- Holds a pair of ball bearings in their seat, at the end of a lifting screw.
- Datum: the screw's axis and the seat's face.
- Bearings: 26 mm outside diameter. Their outer rings stand 0.1 mm out of the seat and may be touched only between 21 and 26 mm diameter.
- Seat: aluminium, with M4 threads at ±14 mm across and ±12 mm up.
- The 16 mm screw passes through. A plastic stop collar with a 3.5 mm long spigot is to be pressed in round it.
- Moving links pass 21 mm to each side of the axis.
- Load: the screw pulls the bearings out against this part with up to 3.3 kN, when the lift is down and its motor stalls at the current limit.
- Indoors, greased surroundings; 1,200 a year.

All of the screw's pull ends here, so this is a loaded part and not a dust cover. Each M4 screw takes 825 N, or 94 MPa.

From the ring's middle to the screws is a lever of 6.7 mm. About 20 mm of plate width serves each screw: 825 x 6.7 / (20 x 4² / 6) = 104 MPa in 4 mm of S235.

A plate of 40 x 36 mm covers the screws and stays 1 mm clear of the links. Laser cutting makes it in one step. Only the 21 mm bore is then reamed, because the collar is pressed into it; the same bore keeps the plate off the bearings' seals. The 4 mm thickness also holds the whole spigot. The plate bears on the rings and not on the seat, so the screws really clamp them.

CAD program (CadQuery, mm):

```python
"""Bearing cap. z = 0 is its face on the bearings' rings, 0.1 mm in front of the seat's face; +z points away from the bearings."""

import cadquery as cq

SEAT_W = 40
SEAT_TOP = 18
BEARING_CAP_T, BEARING_CAP_SCREW, BEARING_SHOULDER_D = 4, (14, 12), 21
CLEAR = {3: 3.4, 4: 4.5, 5: 5.5, 6: 6.6, 8: 9}
SIDES = (-1, 1)


def four(x, y):
    return [(i * x, j * y) for j in SIDES for i in SIDES]


BEARING_CAP_SCREWS = four(*BEARING_CAP_SCREW)

cap = (
    cq.Workplane("XY")
    .rect(SEAT_W, 2 * SEAT_TOP)
    .extrude(BEARING_CAP_T)
    .edges("|Z")
    .fillet(4)
    .faces(">Z")
    .workplane(origin=(0, 0, BEARING_CAP_T))
    .hole(BEARING_SHOULDER_D)
    .pushPoints(BEARING_CAP_SCREWS)
    .hole(CLEAR[4])
)

result = cap
```
